Minced meat is pushed down a 137.6 mm stainless cylinder by this piston, at 0.2 MPa in work and 0.4 MPa (6 kN) if the outlet blocks, and it must seal with a soft ring, rest flat on a floor with a 3 mm corner radius, and screw off by hand for washing. Above it, on its axis, is a 24 mm rod with an M10 thread in its end, for an M10 stud 30 mm long that stays in the piston. It also houses an air valve that opens 2 mm downward and that the meat shuts: a pin with a head 22 mm across and 2 mm thick, a 6.8 mm stem ending in a 5.8 mm hexagon that must not turn, a 9 mm spring around the stem, and an 8 mm screw collar on top; 3,000 a year.

Ribs, hub and valve boss in one washable piece suit an investment casting in 304, turned where it seals. A 3 mm plate with six radial ribs carries the pressure to a 30 mm hub. The rod's end bears on the hub's face, so the M10 thread carries no thrust. That thread is blind, which keeps meat out.

The body is 136.6 mm across, 0.5 mm clear all round, and a 7 mm groove holds the seal. A 2.5 mm edge radius leads into the bore and clears the floor's corner.

The valve sits 40 mm off the axis, midway between two ribs. Its recess is 4.5 mm deep: head, lift and 0.5 mm spare, so the open valve never touches the floor. A 17 mm pocket above leaves room for two 3 mm vents between spring and wall, clear of the screw's collar. A broached 6 mm hexagon guides the stem. Recess and pocket are machined from a boss that is cast solid. That leaves a lump 15 mm thick in a 3 mm plate, which could shrink, so the foundry must feed it, as it must the 28 mm hub.

The model, in CadQuery:

```python
"""Piston."""

import math

import cadquery as cq

CYL_D = 140
CYL_T = 1.2
BORE = CYL_D - 2 * CYL_T
PISTON_D, PISTON_T, RIM_H, RIM_BORE, RIBS = BORE - 1, 3, 14, 124, 6
PISTON_HUB = 30
PISTON_H = 28
PISTON_EDGE = 2.5
STUD_TAP = 18
GROOVE_D = 129
GROOVE_Z = 3.5
GROOVE_W = 7
VALVE_AT = 40
RECESS_D, VALVE_SEAT, POCKET_D, POCKET_TOP, VALVE_TOP = 25, 4.5, 17, 11, 15
VENT_D = 3
VENT_AT = 6.5
STEM_HEX = 6


def turned(points):
    """Solid of revolution about z through (radius, z) points."""
    return cq.Workplane("XZ").polyline(points).close().revolve(360, (0, 0, 0), (0, 1, 0))


def ring(outer, inner, length):
    return cq.Workplane("XY").circle(outer / 2).circle(inner / 2).extrude(length)


def piston_casting():
    # Ribbed dish with a hub and a valve boss
    r, hub = PISTON_D / 2, PISTON_HUB / 2
    bays = ring(RIM_BORE, PISTON_HUB, PISTON_H)
    rib = cq.Workplane("XY").box(PISTON_D, PISTON_T, PISTON_H, centered=(True, True, False))
    for i in range(RIBS // 2):
        bays = bays.cut(rib.rotate((0, 0, 0), (0, 0, 1), i * 360 / (RIBS // 2)))
    bays = bays.edges("|Z").fillet(3).faces("<Z").edges().fillet(1)

    dish = turned([(0, 0), (r, 0), (r, RIM_H), (RIM_BORE / 2 - 4, RIM_H), (hub, PISTON_H - 4), (hub, PISTON_H), (0, PISTON_H)])
    dish = dish.cut(bays.translate((0, 0, PISTON_T))).rotate((0, 0, 0), (0, 0, 1), 90)
    boss = turned([(0, 1), (RECESS_D / 2 + PISTON_T, 1), (RECESS_D / 2 + PISTON_T, VALVE_SEAT + 1), (POCKET_D / 2 + PISTON_T, VALVE_SEAT + 5),
                   (POCKET_D / 2 + PISTON_T, VALVE_TOP), (0, VALVE_TOP)])
    reach = RECESS_D / 2 + PISTON_T + 0.5
    foot = cq.selectors.BoxSelector(
        (VALVE_AT - reach, -reach, PISTON_T - 0.1), (VALVE_AT + reach, reach, PISTON_T + 0.1), boundingbox=True
    )
    return dish.union(boss.translate((VALVE_AT, 0, 0))).edges(foot).fillet(1)


piston = piston_casting()
piston = piston.faces("<Z").edges().fillet(PISTON_EDGE)  # it leads into the cylinder and clears the floor's corner
piston = piston.cut(ring(CYL_D, GROOVE_D, GROOVE_W).translate((0, 0, GROOVE_Z)))

stud = cq.Workplane("XY", origin=(0, 0, PISTON_H))
piston = piston.cut(stud.circle(5).extrude(-STUD_TAP))  # M10, blind: the stud is locked in the piston, which is screwed onto the rod by hand
piston = piston.cut(stud.circle(4.25).extrude(-(STUD_TAP + 3)))

valve = cq.Workplane("XY", origin=(VALVE_AT, 0, 0))
piston = (
    piston.cut(valve.circle(RECESS_D / 2).extrude(VALVE_SEAT))
    .cut(valve.circle(POCKET_D / 2).extrude(POCKET_TOP))
    .cut(valve.pushPoints([(0, VENT_AT), (0, -VENT_AT)]).circle(VENT_D / 2).extrude(VALVE_TOP))
    .cut(valve.polygon(6, STEM_HEX / math.cos(math.pi / 6)).extrude(VALVE_TOP))
)

result = piston
```
